Design the sliding piece that carries a monitor's head on its pole. The datum is the pole's axis at the piece's mid-height.

- **Pole:** steel tube, 28.7 mm across with its coat. The piece slides and turns on it when free.
- **Lock:** a bought lever with an M6 stud, 45 mm long, a 12 mm washer and an M6 nut. One hand at 100 N gives about 3.6 kN of pull. Locking should take about one turn.
- **Head:** swivels on an upright M8 bolt, 50 mm in front of the pole. Its fork has faces 37 mm apart, with a plastic washer at each, 2 mm thick and 35.5 mm across. Each washer has a 12 mm bush reaching 8 mm into your part.
- **Load:** 118 N down, 183 mm in front of the pole.
- **Room:** between pole and swivel bolt, stay within 25 mm of the centre plane, so the head can swing 90 degrees each way.

20,000 a year, for dry rooms.

Gripping a coated tube without marking it calls for a wide squeeze, so this is a slit collar. The 28.95 mm bore leaves 0.25 mm on the tube. Closing that takes up about 0.8 mm of the 2 mm slit at the bore and about 1 mm at the stud, which is one turn of its M6 thread.

The load's moment is 21.6 N m. The collar is 54 mm high, and between its chamfered mouths 48 mm of bore takes the moment as a couple of about 450 N.

The slit is at the back, so the knuckle in front stays whole. The knuckle is 33 mm high, which fills the fork between its washers, and has a 12 mm bore for the bushes. One lug traps the nut in a hexagon, so the lever needs one hand.

A shape like this is best die-cast, in A380 aluminium. It is cast on its side with a slide at each end, and cored to walls of about 3.2 mm. Both bores are then cut in one set-up, and the cross hole and slit in a second. It is then coated, with the fits masked.

The part in FreeCAD (millimetres):

```python
"""Collar."""

import FreeCAD as App
import Part
from FreeCAD import Vector
from math import cos, hypot, pi, radians, sin, sqrt, tan

collar_h = 54
collar_w = 37
collar_bore = 28.95
collar_front, collar_rear, lug_tip, shoulder, neck_x, neck_w, neck_h = 20, 18.5, 27.5, 17, 32, 24, 28
point_root, point_tip, point_h, point_turn = 14.5, 36, 40, 6
knuckle_x, knuckle_d, knuckle_h = 50, 35.5, 33
lock_x, lock_boss_d, lock_face = 22, 15, 21
collar_wall, slit_w, lock_hole, nut_floor, mouth_w, mouth_l = 3.2, 2, 6.6, 14.5, 1.5, 3
bush_d = 12
knuckle_cores = 8
knuckle_core_r = 11.7
knuckle_core_d = 4.8

X, Y, Z = Vector(1, 0, 0), Vector(0, 1, 0), Vector(0, 0, 1)


def slope(degrees):
    return tan(radians(degrees))


def outline(corners, inset=0, z=0):
    """A wire round counterclockwise corners (x, y, radius), drawn in by inset."""
    points = [Vector(x, y, z) for x, y, r in corners]
    normals = [(b - a).cross(Z).normalize() for a, b in zip(points, points[1:] + points[:1])]
    bends = []
    for i, point in enumerate(points):
        before, after = normals[i - 1], normals[i]
        miter = (before + after) * (1 / (1 + before.dot(after)))
        radius = corners[i][2]
        if radius == 0:
            bends.append([point - miter * inset])
            continue
        # hollow corners count as negative and grow with the inset
        if before.cross(after).z < 0:
            radius = -radius
        centre = point - miter * radius
        middle = (before + after).normalize()
        bends.append([centre + n * (radius - inset) for n in (before, middle, after)])

    edges = []
    for bend, following in zip(bends, bends[1:] + bends[:1]):
        if len(bend) == 3:
            edges.append(Part.Arc(*bend).toShape())
        if (following[0] - bend[-1]).Length > 1e-6:
            edges.append(Part.LineSegment(bend[-1], following[0]).toShape())
    return Part.Wire(edges)


def drafted(corners, height, draft):
    """A prism that narrows upwards from z = 0."""
    return Part.makeLoft([outline(corners), outline(corners, height * slope(draft), height)], True, True)


def collar_side(half_w, direction):
    """The corners of a core along the round collar wall, from +y to -y."""
    r = collar_bore / 2 + collar_wall
    # direction in which the wall touches the 1.6 corner
    y = (half_w - 1.6) / (r + 1.6)
    x = direction * sqrt(1 - y * y)
    corner_x = (r - half_w * y) / x
    return [(corner_x, half_w, 1.6), (r / x, 0, r), (corner_x, -half_w, 1.6)]


def neck_core():
    half_w = collar_w / 2 - 2.8
    half = [(-neck_x, neck_w / 2 - 2.8, 1.6), (-shoulder, half_w, 1.6)]
    corners = [(x, -y, r) for x, y, r in half] + collar_side(half_w, -1)[::-1] + half[::-1]
    core = drafted(corners, collar_h - collar_wall - 1, 1.5).translated(Vector(0, 0, -collar_h / 2))
    roof = Part.makeBox(2 * collar_h, 2 * collar_h, collar_h, Vector(-collar_h, -collar_h, 0))
    roof.Placement = App.Placement(
        Vector(collar_wall + 1 - neck_x, 0, neck_h / 2 - 1),
        App.Rotation(Z, Vector((neck_h - collar_h) / 2, 0, neck_x - collar_front)),
    )
    return core.cut(roof)


def lug_core():
    half_w = collar_w / 2 - collar_wall
    corners = [(lug_tip + 8, -half_w, 1.6), (lug_tip + 8, half_w, 1.6)] + collar_side(half_w, 1)
    return drafted(corners, collar_h / 2 - 2.5, 1.9).translated(Vector(0, 0, -collar_h / 2))


def pointed_rib():
    side = collar_w / 2
    # the rib is drawn at its wide root and tapers outwards
    spread = side / 2 * slope(10)
    length, half_h = point_tip - point_root, point_h / 2
    tip = -length - spread * hypot(length, half_h) / half_h
    root_h = (spread - tip) * half_h / length
    point = [(spread, root_h, 0), (tip, 0, 3 + spread), (spread, -root_h, 0)]
    return (
        drafted(point, side / 2, 10)
        .translated(Vector(0, 0, -side / 2))
        .rotated(Vector(), X, 90)
        .rotated(Vector(), Z, -point_turn)
        .translated(Vector(-point_root, 0.1 - side, 0))
    )


def collar_casting():
    top, side = collar_h / 2, collar_w / 2
    half = [
        (lug_tip, 4, 3),
        (collar_rear, top, 3),
        (-collar_front, top, 3),
        (-neck_x, neck_h / 2, 3),
        (9 - knuckle_x, neck_h / 2, 0),
    ]
    profile = half + [(x, -z, r) for x, z, r in half[::-1]]
    body = drafted(profile, side + 1, 1.5).rotated(Vector(), X, 90)

    # the body narrows to the neck
    narrowing = (side - neck_w / 2) / (neck_x - shoulder)
    plan = outline([
        (-knuckle_x, 0, 0),
        (-knuckle_x, narrowing * (knuckle_x - shoulder) - side, 0),
        (-shoulder, -side, 15),
        (lug_tip + 1, -side, 0),
        (lug_tip + 1, 0, 0),
    ], z=-top - 1)
    body = body.common(Part.Face(plan).extrude(Vector(0, 0, 2 * (top + 1))))
    side_faces = [f for f in body.Faces if f.CenterOfMass.y < -0.6 * side]
    rim = [e for f in side_faces for e in f.Edges if e.Length < 20 or abs(e.CenterOfMass.z) > 0.1]
    body = body.makeFillet(2, rim)

    # the side face runs on as a pointed rib
    body = body.fuse(pointed_rib())
    body = body.fuse(body.mirror(Vector(), Y)).removeSplitter()

    lug = lug_core()
    body = body.cut(neck_core()).cut(lug).cut(lug.rotated(Vector(), X, 180))

    for y in (-1, 1):
        body = body.fuse(
            Part.makeCone(lock_boss_d / 2 + 0.5, lock_boss_d / 2, lock_face, Vector(lock_x, 0, 0), Vector(0, y, 0))
        )

    knuckle = Part.makeCylinder(knuckle_d / 2, knuckle_h, Vector(-knuckle_x, 0, -knuckle_h / 2))
    knuckle = knuckle.makeFillet(0.5, [e for e in knuckle.Edges if isinstance(e.Curve, Part.Circle)])
    body = body.fuse(knuckle).removeSplitter()

    for z in (1, -1):
        # the mouths lead the pole in and spare its coat
        body = body.cut(
            Part.makeCone(
                collar_bore / 2 - mouth_w,
                collar_bore / 2 + mouth_w,
                2 * mouth_l,
                Vector(0, 0, z * (top - 2 * mouth_l)),
                Vector(0, 0, z),
            )
        )

    # cored holes under the washers
    depth = knuckle_h / 2
    core = Part.makeCone(knuckle_core_d / 2, knuckle_core_d / 2 + depth * slope(2.6), depth)
    core = core.makeFillet(1, [e for e in core.Edges if e.CenterOfMass.z < 1])
    for i in range(knuckle_cores):
        angle = 2 * pi * i / knuckle_cores
        placed = core.translated(
            Vector(knuckle_core_r * cos(angle) - knuckle_x, knuckle_core_r * sin(angle), 1.5)
        )
        body = body.cut(placed).cut(placed.rotated(Vector(), X, 180))

    # trap for the M6 nut
    trap_l = lock_face - nut_floor
    hexagons = []
    for y, flats in ((nut_floor, 10.2), (lock_face, 10.2 + 2 * trap_l * slope(3))):
        r = flats / 2 / cos(radians(30))
        points = [Vector(lock_x + r * sin(i * pi / 3), y, r * cos(i * pi / 3)) for i in range(6)]
        hexagons.append(Part.makePolygon(points + points[:1]))
    return body.cut(Part.makeLoft(hexagons, True, True))


result = (
    collar_casting()
    # as bored; the stud draws it shut on the pole
    .cut(Part.makeCylinder(collar_bore / 2, 2 * collar_h, Vector(0, 0, -collar_h)))
    .cut(Part.makeCylinder(bush_d / 2, 2 * collar_h, Vector(-knuckle_x, 0, -collar_h)))
    .cut(Part.makeCylinder(lock_hole / 2, 2 * collar_h, Vector(lock_x, -collar_h, 0), Y))
    .cut(Part.makeBox(2 * lug_tip, slit_w, 2 * collar_h, Vector(0, -slit_w / 2, -collar_h)))
    .removeSplitter()
)
Part.show(result)
```
